- One flat layer of a water heating coil, in rising hot gas above a burner.
- Four lie on top of each other, joined end to end; every second one is turned over. The lowest continues a pipe helix of 33.7 mm outside and 24.7 mm inside diameter, whose mean radius is 300 mm.
- Each layer's outer end lies at that radius, always on the same side. One layer leads the water inward, the next leads it out again. Layers are 45.7 mm apart, with 12 mm spacers between them.
- Everything must stay within 329 mm of the coil's axis.
- Hot gas must pass between neighbouring turns.
- Pressure 207 bar; pipe wall up to about 180 °C.
- Pipe comes in 6 m lengths, and joints inside a layer are not wanted.
- 1,200 a year.

A flat spiral puts the most pipe in the least height. The pipe is the helix's own, 33.7 x 4.5 mm in S235, so the bore runs through. Four turns at a pitch of 44 mm lead from radius 300 to 124 and leave 10.3 mm between turns for the gas. That takes 5.5 m, so one length makes a layer.

The spiral is bent in quarter turns with 54 mm straight between them for the bender's clamp. The tightest bend has a radius of 102.5 mm, just over three diameters.

The first and last half turns each rise half a layer. The ends therefore meet the next layers, also when the piece is turned over. Both ends are bevelled 3.5 mm for butt welds.

Hoop stress is 20.7 x 29.2 / 9 = 67 MPa. Outside the tightest bend the wall thins to about 3.9 mm, which gives 78 MPa. The welded coil is painted black.

CAD program (CadQuery, mm):

```python
"""Coil pancake."""

import math

import cadquery as cq

LEFT, RIGHT = cq.Vector(-1, 0, 0), cq.Vector(1, 0, 0)
FORE, BACK = cq.Vector(0, -1, 0), cq.Vector(0, 1, 0)
UP = cq.Vector(0, 0, 1)
COIL_D = 33.7
COIL_WALL = 4.5
COIL_R = 300
WELD_BEVEL = 3.5
PANCAKE_TURNS = 4
PANCAKE_PITCH = 44
COIL_SPACER = (92, 20, 12)
LAYER = COIL_D + COIL_SPACER[2]
PANCAKE_CLAMP = 54  # straight between a pancake's quarter turns, for the bender's clamp


def piped(edges, outside, inside):
    path = cq.Wire.assembleEdges(edges)
    start = cq.Plane(origin=edges[0].startPoint(), normal=edges[0].tangentAt(0))
    return cq.Workplane(start).circle(outside / 2).circle(inside / 2).sweep(path)


def filleted_line(points, radii):
    """Straight runs through the points, with an arc of its own radius at each inner corner."""
    edges, start = [], points[0]
    for before, corner, after, radius in zip(points, points[1:], points[2:], radii):
        u, v = (before - corner).normalized(), (after - corner).normalized()
        half = u.getAngle(v) / 2
        setback = radius / math.tan(half)
        arc_start, arc_end = corner + u * setback, corner + v * setback
        arc_middle = corner + (u + v).normalized() * (radius / math.sin(half) - radius)
        edges.append(cq.Edge.makeLine(start, arc_start))
        edges.append(cq.Edge.makeThreePointArc(arc_start, arc_middle, arc_end))
        start = arc_end
    edges.append(cq.Edge.makeLine(start, points[-1]))
    return edges


def pancake_line():
    """A flat spiral in quarter turns, from the rear inward; its first and last half turn each rise half a layer."""
    quarters, step = 4 * PANCAKE_TURNS, PANCAKE_PITCH / 4
    spokes = [(BACK, LEFT, FORE, RIGHT)[i % 4] * (COIL_R - i * step) for i in range(quarters + 1)]
    corners = [a + b + UP * z for a, b, z in zip(spokes, spokes[1:], [0, *[LAYER / 2] * (quarters - 2), LAYER])]
    radii = [COIL_R - (i + 0.5) * step - PANCAKE_CLAMP / 2 for i in range(quarters)]
    return filleted_line([spokes[0], *corners, spokes[-1] + UP * LAYER], radii)


edges = pancake_line()

pipe = piped(edges, COIL_D, COIL_D - 2 * COIL_WALL)

result = pipe.faces("%PLANE").edges(cq.selectors.RadiusNthSelector(-1)).chamfer(WELD_BEVEL)
```
